- Hood over the left hip beam of a wearable robot; it moves with the beam. 5 a year, each within 350 x 350 x 400 mm.
- Datum: the hip's crosswise axis, in the leg's mid-plane.
- M4 threads on the mid-plane: 75 mm back at 14 mm up, and 212 mm back at 36 mm up.
- The thigh's upper end, 44 mm wide, swings from 15° back to 100° forward. A rod is pinned 30 mm ahead, 33.5 mm up.
- Outer side: a 20 mm sensor on the axis, out to 52 mm, its lead going down.
- Two hose ends rise 11 mm either side of the mid-plane, 176 mm back, from 46 mm up, and bend rearward.
- Two 8 mm hoses run forward under the hood, also 11 mm either side of the mid-plane, then over the rod's pin and down ahead of it.
- Inner side: an arm enters toward an upright axis 265 mm back. With its cover it is 66 mm wide, and reaches from 38 mm below the datum to 36 mm up. The beam turns 20° each way on it.
- Bearing caps at that axis reach 46 mm up.

Thigh, arm, hoses and sensor all pass through the hood's walls, so the openings decide the shape. The hood itself is one 3 mm skin, 368 mm long and open below, printed in PA12 powder and painted. That length just suits the machine's long side.

At the front, a notch 50 mm wide clears the 44 mm thigh by 3 mm a side and leaves the rod and the forward hoses free. A 52 mm wide arch in the outer side keeps the sensor and its lead in the open.

The inner side opens from 203 mm back to the rear end, up to 41 mm high. At 20° of turn its front edge comes to 36 mm from the arm's middle, 3 mm off the arm's cover.

A window of 40 x 33 mm lets the hose ends out, longer toward the rear, where they bend.

The front screw sits low on the beam, so its post is 44 mm long; the rear one is 23 mm. Panel grooves and a raised strip finish the top.

The model, in build123d:

```python
"""Hip hood left."""

import math
from collections import namedtuple
from build123d import *

HIP_BEAM = 265
GAP = 46
Joint = namedtuple("Joint", "name size bore outer wide cone cup rib seat collar shim relief cheek boss screws")
LARGE = Joint("Large", 32004, 20, 42, 15, 15, 12, 32, 25, 27, 35, 36, 13, 31, 26)
WALL = 3
GROOVE, GROOVE_DEEP = 2, 1  # seams between a cover's panels
HOOD_ROWS = [(-55, -60, 51, 45, 27, 37), (0, -64, 59, 55, 36, 40), (70, -65, 63, 61, 38, 38), (240, -65, 65, 62, 38, 36), (313, -64, 55, 58, 36, 34)]
HOOD_LOW, HOOD_SCREWS, HOOD_SEAM, JUNCTION_Y = -42, (75, 212), 142, 176
Round = namedtuple("Round", "u v r")  # a boss in an outline: the edge wraps this circle
CLEARANCE = {3: 3.4, 4: 4.5, 5: 5.5, 6: 6.6, 8: 9}
ADD = Mode.ADD
CUT = Mode.SUBTRACT


def sin(degrees):
    return math.sin(math.radians(degrees))


def cos(degrees):
    return math.cos(math.radians(degrees))


def spot(axis, t, u, v):
    """The point at t along an axis; u, v are y, z across X, then x, z across Y, and x, y across Z."""
    return Vector({"X": (t, u, v), "Y": (u, t, v), "Z": (u, v, t)}[axis])


def trace(nodes):
    """The corners of an outline, each as (start, middle of its arc or None, end). A node is (u, v), (u, v, radius) or a Round."""
    if sum(a[0] * b[1] - b[0] * a[1] for a, b in zip(nodes, nodes[1:] + nodes[:1])) < 0:
        nodes = nodes[::-1]
    wrap = [n.r if isinstance(n, Round) else 0 for n in nodes]
    ways = []
    for k, a in enumerate(nodes):
        b = nodes[(k + 1) % len(nodes)]
        step = complex(b[0] - a[0], b[1] - a[1])
        lean = (wrap[k] - wrap[(k + 1) % len(nodes)]) / abs(step)
        ways.append(step / abs(step) * complex(math.sqrt(1 - lean * lean), lean))
    corners = []
    for k, node in enumerate(nodes):
        at, come, go = complex(*node[:2]), ways[k - 1], ways[k]
        turn = math.atan2((go / come).imag, (go / come).real)
        if wrap[k]:
            centre, r, turn = at, wrap[k], turn % math.tau
        else:
            r = math.copysign(node[2] if len(node) > 2 else 0, turn)
            centre = at - come * r * math.tan(turn / 2) + 1j * come * r
        half = come * complex(math.cos(turn / 2), math.sin(turn / 2))
        corners.append((centre - 1j * come * r, centre - 1j * half * r if abs(r * turn) > 1e-6 else None, centre - 1j * go * r))
    return corners


def outline(axis, t, nodes):
    """A closed wire of lines and arcs across an axis."""
    corners, edges = trace(list(nodes)), []
    lift = lambda p: spot(axis, t, p.real, p.imag)
    for (start, middle, end), (following, _, _) in zip(corners, corners[1:] + corners[:1]):
        if middle is not None:
            edges.append(Edge.make_three_point_arc(lift(start), lift(middle), lift(end)))
        if abs(following - end) > 1e-6:
            edges.append(Edge.make_line(lift(end), lift(following)))
    return Wire(edges)


def oblong(u0, u1, v0, v1, r=0):
    return [(u0, v0, r), (u1, v0, r), (u1, v1, r), (u0, v1, r)]


def both(half):
    """An outline from its half at +u."""
    return list(half) + [Round(-n.u, n.v, n.r) if isinstance(n, Round) else (-n[0], *n[1:]) for n in half[::-1]]


def prism(axis, a, b, nodes, mode=ADD):
    """Sketches an outline across an axis, and extrudes it from a to b."""
    extrude(Face(outline(axis, a, nodes)), amount=abs(b - a), dir=spot(axis, math.copysign(1, b - a), 0, 0), mode=mode)


def block(axis, a, b, nodes):
    return Solid.extrude(Face(outline(axis, a, nodes)), spot(axis, b - a, 0, 0))


def rod(axis, a, b, d, u=0, v=0):
    return Solid.make_cylinder(d / 2, abs(b - a), Plane(spot(axis, min(a, b), u, v), z_dir=spot(axis, 1, 0, 0)))


def blend(rows, t):
    """The sizes at t, on curves through the rows that never overshoot them."""
    k = next((i for i in range(len(rows) - 2) if (t - rows[i + 1][0]) * (rows[-1][0] - rows[0][0]) <= 0), len(rows) - 2)
    rates = [[(q - p) / (b[0] - a[0]) for p, q in zip(a[1:], b[1:])] for a, b in zip(rows, rows[1:])]
    slopes = [rates[0], *([2 * p * q / (p + q) if p * q > 0 else 0 for p, q in zip(a, b)] for a, b in zip(rates, rates[1:])), rates[-1]]
    h = rows[k + 1][0] - rows[k][0]
    s = (t - rows[k][0]) / h
    return [(1 + 2 * s) * (1 - s) ** 2 * a + s * (1 - s) ** 2 * h * p + s * s * (3 - 2 * s) * b + s * s * (s - 1) * h * q
            for a, b, p, q in zip(rows[k][1:], rows[k + 1][1:], slopes[k], slopes[k + 1])]


def inset(nodes, wall, ahead=None, step=1):
    """An outline moved in by wall; ahead is the same outline a step further on, whose slope thickens the wall."""
    points, later = [complex(*n[:2]) for n in nodes], [complex(*n[:2]) for n in ahead or nodes]
    hand = math.copysign(1, sum((a.conjugate() * b).imag for a, b in zip(points, points[1:] + points[:1])))
    lines = []
    for k, a in enumerate(points):
        j = (k + 1) % len(points)
        way = (points[j] - a) / abs(points[j] - a)
        slope = max(abs(((later[i] - points[i]) / way).imag) for i in (k, j)) / step
        lines.append((a + 1j * hand * way * wall * min(math.hypot(1, slope), 2.5), way))
    moved = []
    for k, node in enumerate(nodes):
        (a, come), (b, go) = lines[k - 1], lines[k]
        at = a + come * ((b - a) / go).imag / (come / go).imag
        moved.append((at.real, at.imag, max(node[2] - wall * math.copysign(1, hand * (go / come).imag), 1)))
    return moved


def poles(axis, t, nodes):
    """A section as Bezier curves: a cubic for each rounded corner, and a line to the next."""
    corners, curves = trace(list(nodes)), []
    for (start, middle, end), (following, _, _) in zip(corners, corners[1:] + corners[:1]):
        rise, chord = middle - (start + end) / 2, end - start
        side = chord * 2 / 3 * (0.5 - 2 * abs(rise / chord) ** 2)
        curves += [[start, start + side + rise * 4 / 3, end - side + rise * 4 / 3, end], [end, following]]
    return [[spot(axis, t, p.real, p.imag) for p in curve] for curve in curves]


def skin(axis, rows, section, wall=0, start=0, end=0):
    """A smooth solid lofted through rows (place along the axis, sizes for section()); with wall, the room inside it.
    start, end: the edge radius of a closed end; 0 leaves that end open, and the room runs past it."""
    way = math.copysign(1, rows[-1][0] - rows[0][0])
    places = [rows[0][0] + way * (start or -bool(wall)), *(row[0] for row in rows[1:-1]), rows[-1][0] - way * (end or -bool(wall))]
    cut = lambda t, more=0, past=0: poles(axis, t + past, inset(inset(section(*blend(rows, t)), wall, section(*blend(rows, t + 1))), more))
    edge = lambda t, r, out: [[cut(t, r * (1 - cos(angle)), out * r * sin(angle)) for angle in (0, 25, 50, 75)][::out == way or -1]] if r > 0 else []
    spans = edge(places[0], start - wall, -way) + [[cut(a + (b - a) * k / 3) for k in range(4)] for a, b in zip(places, places[1:])] + edge(places[-1], end - wall, way)
    through = lambda p, q, r, s: [p, (q * 18 - p * 5 - r * 9 + s * 2) / 6, (r * 18 - s * 5 - q * 9 + p * 2) / 6, s]
    faces = [Face.make_bezier_surface([through(*points) for points in zip(*curves)]) for span in spans for curves in zip(*span)]
    lids = [Face(Wire([Edge.make_bezier(*curve) for curve in curves])) for curves in (spans[0][0], spans[-1][-1])]
    return Solid(Shell(faces + lids)).fix()


def seams(axis, rows, section, slabs, start=0, end=0):
    """Grooves a skin where these slabs cross it."""
    floor = skin(axis, rows, section, GROOVE_DEEP, start, end)
    for slab in slabs:
        add(slab.cut(floor), mode=CUT)


def posts(axis, seat, far, spots):
    """A cover's screw posts, from their seat on the link outward."""
    return [rod(axis, seat, far, 13, u, v) for u, v in spots]


def screw_wells(axis, seat, far, spots):
    """Holes for M4 button screws, sunk to leave WALL over the seat."""
    way = math.copysign(1, far - seat)
    add([rod(axis, seat - way, far, CLEARANCE[4], u, v) for u, v in spots], mode=CUT)
    add([rod(axis, seat + way * WALL, far, 8.5, u, v) for u, v in spots], mode=CUT)


def handed(shape, side):
    return shape if side > 0 else mirror(shape, Plane.YZ)


side = 1

section = lambda inner, outer, top, shoulder, crown: [(inner, -70, 10), (outer, -70, 10), (outer, shoulder, 14), (crown, top, 14), (-crown - 4, top, 14), (inner, shoulder + 2, 14)]
spots = [(0, y) for y in HOOD_SCREWS]
with BuildPart() as hood:
    add(skin("Y", HOOD_ROWS, section, start=9, end=9))
    across, behind = block("Y", HOOD_SEAM, HOOD_SEAM + GROOVE, oblong(-80, 80, -60, 80)), block("X", -GROOVE / 2, GROOVE / 2, oblong(JUNCTION_Y, 330, -60, 80))
    seams("Y", HOOD_ROWS, section, [across, behind], 9, 9)
    add(block("X", -24, 24, [(43, 57), (54, 64, 6), (146, 65, 6), (160, 60), (160, 57)]) & block("Y", 40, 170, both([(28, 56), (20, 66)])))  # raised strip over the hoses
    add(skin("Y", HOOD_ROWS, section, WALL, 9, 9).cut(*posts("Z", GAP / 2 + LARGE.cheek, 70, spots[1:]), *posts("Z", 14, 70, spots[:1])), mode=CUT)
    prism("X", -80, 80, [(-70, -12), (-30, -34, 30), (200, HOOD_LOW), (330, HOOD_LOW), (330, -90), (-70, -90)], CUT)
    prism("Z", -80, 80, oblong(-25, 25, -70, 42, 6), CUT)  # notch for thigh, rod and hoses
    prism("X", 40, 80, [Round(0, 0, 26), Round(0, -60, 26)], CUT)  # arch round the encoder
    prism("X", -80, -53, oblong(HIP_BEAM - 62, HIP_BEAM + 60, -60, 41, 8), CUT)  # the roll arm's way in
    prism("Z", 40, 80, oblong(-20, 20, JUNCTION_Y - 10, JUNCTION_Y + 23, 6), CUT)  # hose fittings
    screw_wells("Z", 14, 80, spots[:1])
    screw_wells("Z", GAP / 2 + LARGE.cheek, 80, spots[1:])

result = handed(hood.part, side)
```
